- A suction elbow is bolted to the top of a sweeping head, and is taken off to clear blockages. This part is the elbow's foot.
- Datum: the pipe's axis.
- The elbow is a stainless pipe bend, 76.1 mm outside with a 2 mm wall, and stays on this part for good.
- Below lies a fixed ring, 120 mm outside, with six M6 threads on a 50 mm radius. The pipe welded into it ends flush with its top, and is 72.1 mm inside, as is the foam.
- Between them is foam, held at 3.5 mm by spacers of 10 mm diameter round the screws.
- Air at 30 m/s carries wet grit upward through the joint, at up to 5 kPa of suction. The hose tugs at the elbow as the head moves.
- Spanners must reach hexagon screws of 10 mm across flats.

Grit at 30 m/s wears any step that faces it. The hole is therefore 72.1 mm, equal to the bore of the pipes below and above, and the bend stands on the face and is welded round its outside. A hole that took the whole pipe would also work, but would put the pipe's cut end beside the foam.

The outside matches the ring at 120 mm. Six 6.6 mm holes on the 50 mm radius clear the screws and leave about 6 mm between a screw's head and the pipe for the weld.

Suction pulls with only about 20 N, so the 6 mm thickness serves flatness: it resists the weld's distortion and the hose's tugging, and keeps the foam evenly pressed. It is laser-cut from 304, like the pipe it is welded to, and tumbled because hands hold it during cleaning.

The part in build123d (millimetres):

```python
"""Elbow flange."""

from math import cos, radians, sin
from build123d import *

CLEAR = {3: 3.4, 4: 4.5, 5: 5.5, 6: 6.6, 8: 9, 10: 11, 16: 17.5}  # ISO 273 clearance holes
SUCTION_D = 76.1
SUCTION_T = 2
FLANGE_D = 120
FLANGE_T = 6
FLANGE_SCREW_R = 50


def polar(r, angle, about=(0, 0)):
    return about[0] + r * cos(radians(angle)), about[1] + r * sin(radians(angle))


def ring(r, count, start=0):
    return [polar(r, start + 360 * k / count) for k in range(count)]


d = FLANGE_D
bore = SUCTION_D - 2 * SUCTION_T
t = FLANGE_T
holes = ring(FLANGE_SCREW_R, 6)
hole = CLEAR[6]

with BuildPart() as p:
    with BuildSketch():
        Circle(d / 2)
        Circle(bore / 2, mode=Mode.SUBTRACT)
        if holes:
            with Locations(*holes):
                Circle(hole / 2, mode=Mode.SUBTRACT)
    extrude(amount=t)

result = p.part
```
